A freezer vial's screw cap needs a soft ring to seal it on the tube's rim, and the ring must leave with the cap.

With the rim as datum and the cap closed, the cap's rigid shoulder is 1.6 mm up and 12.1 mm across. Between them runs an eight-sided stem, 9.6 mm across its flats. Below it, level with the rim, the cap's plug is 10.7 mm across. The rim is flat from 11.2 to 12.3 mm diameter. Cap and tube are polypropylene.

The cap comes down 3 mm a turn and can go 0.44 mm too far before it bottoms. It should be tight at 95 kPa with at most 100 N mm of closing torque. The vial must enter a 12.7 mm hole. Storage goes down to -196 °C, and the open vial is autoclaved at 121 °C. Five million rings a year, at the lowest cost.

Moulding the ring straight onto the cap saves placing a loose one. I choose a TPE that fuses to polypropylene, at about 50 Shore A so that fingers can squeeze it.

The ring fills the space around the stem, whose flats stop it from turning. At the stem's corners it is still about 0.95 mm thick. Its inner edge rests on the plug's top, which keeps it from being pulled off when the rim sticks.

The underside reaches 0.2 mm below the rim plane at its edges and 0.4 mm at a rounded crown, 11.5 mm across. Closing therefore squeezes 0.4 mm out of 2.0 mm, or 20%, over the last 48° of turn, well before the cap bottoms.

The outside is 12.3 to 12.4 mm, which leaves some room to swell inside the 12.7 mm hole; that fit needs a test. So does tightness in deep cold, where TPE turns glassy.

CAD program (CadQuery, mm):

```python
"""Seal."""

import math

import cadquery as cq

PLUG_D = 10.7
BAND_D, BAND_LOW_D, BAND_H = 12.4, 12.3, 1.6
SEAT_AF, SEAT_SIDES = 9.6, 8  # floor of the groove that keys the seal to the cap, across its flats
SQUEEZE = 0.4  # a fifth of the seal's height, in TPE of 50 Shore A; drawn unsqueezed
BEAD_H = 0.2  # crown of the sealing face


def seat():
    """The eight-sided stem between head and plug, round which the seal is moulded."""
    radius = SEAT_AF / 2 / math.cos(math.pi / SEAT_SIDES)
    angles = [math.pi * (2 * i + 1) / SEAT_SIDES for i in range(SEAT_SIDES)]
    corners = [(radius * math.cos(a), radius * math.sin(a)) for a in angles]
    return cq.Workplane("XY").polyline(corners).close().extrude(BAND_H)


# Band with a bead across its underside; the head's shoulder backs it all round
inner, outer = (PLUG_D / 2, BEAD_H - SQUEEZE), (BAND_LOW_D / 2, BEAD_H - SQUEEZE)
seal = (
    cq.Workplane("XZ")
    .moveTo(*outer)
    .lineTo(BAND_D / 2, BAND_H)
    .lineTo(0, BAND_H)
    .lineTo(0, 0)
    .lineTo(PLUG_D / 2, 0)
    .lineTo(*inner)
    .threePointArc(((PLUG_D + BAND_LOW_D) / 4, -SQUEEZE), outer)
    .close()
    .revolve(360, (0, 0, 0), (0, 1, 0))
    .cut(seat())
)

result = seal
```
